A servo motor's rotor core is built of five packets on one shaft, each turned a little against the next. These sheets form the first and last packet.

- A packet is 25 mm long and holds ten sheets; 100,000 sheets a year.
- Shaft: 32.06 mm over a straight knurl, with one groove 5 mm wide and 2.5 deep.
- Six arc magnets per packet, inner radius 27 mm, each covering 48 degrees, 3 mm thick, are glued on at even spacing and must be located.
- Pole positions lie 8 degrees from the groove, one way in the first packet and the other way in the last.
- Sheets are stacked on pins and bonded.
- Flux in the core is steady. Peak torque on all five packets is 38 Nm.

Steady flux causes almost no eddy currents, so ordinary DC01 does, and ten sheets to a packet make each 2.5 mm thick. A progressive die punches them.

The sheet is 54 mm across. Six nibs, 5.2 mm wide and 1 high, stand in the gaps between magnets, which are 5.6 mm wide; they place the magnets and stay well below their tops.

The 32 mm bore presses on the knurl, which carries the torque. A tab 4.8 mm wide and 2 high runs in the shaft's groove and sets the angle. Poles are offset 8 degrees from the tab. Turned over, the same sheet gives 8 degrees the other way, so one die serves both packets.

Six 5 mm holes for the pins lie in the middle of the poles, where little flux runs round the core, with 3 mm of steel on either side.

CAD program (build123d, mm):

```python
"""Outer rotor sheet."""

from build123d import *

SLOTS = 18
TIP_R = 0.4
SLOT_ANGLE = 360 / SLOTS
POLES = 6
PACKETS = 5
CORE_D = 54
CORE_BORE = 32
TAB_W = 4.8
TAB_H = 2
CORE_SHEET_T = 2.5
NIB_W, NIB_H, CORE_HOLE, CORE_HOLE_AT = 5.2, 1, 5, 21.5
SKEW_STEP = SLOT_ANGLE / PACKETS
SHEET_SKEW = {"Middle": 0, "Inner": SKEW_STEP, "Outer": 2 * SKEW_STEP}  # from the tab to a pole; the front packets lie turned over


def keyed_bore():
    with BuildSketch() as bore:
        Circle(CORE_BORE / 2)
        with Locations((CORE_BORE / 2, 0)):
            RectangleRounded(2 * TAB_H, TAB_W, TIP_R, mode=Mode.SUBTRACT)
    return bore.sketch


def make_rotor_sheet(skew):
    """The tab lies on x, and the poles are turned against it by skew."""
    with BuildPart() as sheet:
        with BuildSketch():
            Circle(CORE_D / 2)
            # Nibs that place the magnets, and holes for the stacking pins
            with PolarLocations(CORE_D / 2, POLES, 180 / POLES + skew):
                RectangleRounded(2 * NIB_H, NIB_W, TIP_R)
            with PolarLocations(CORE_HOLE_AT, POLES, skew):
                Circle(CORE_HOLE / 2, mode=Mode.SUBTRACT)
            add(keyed_bore(), mode=Mode.SUBTRACT)
        extrude(amount=CORE_SHEET_T)
    return sheet.part


result = [make_rotor_sheet(skew) for kind, skew in SHEET_SKEW.items() if kind == 'Outer'][0]
```
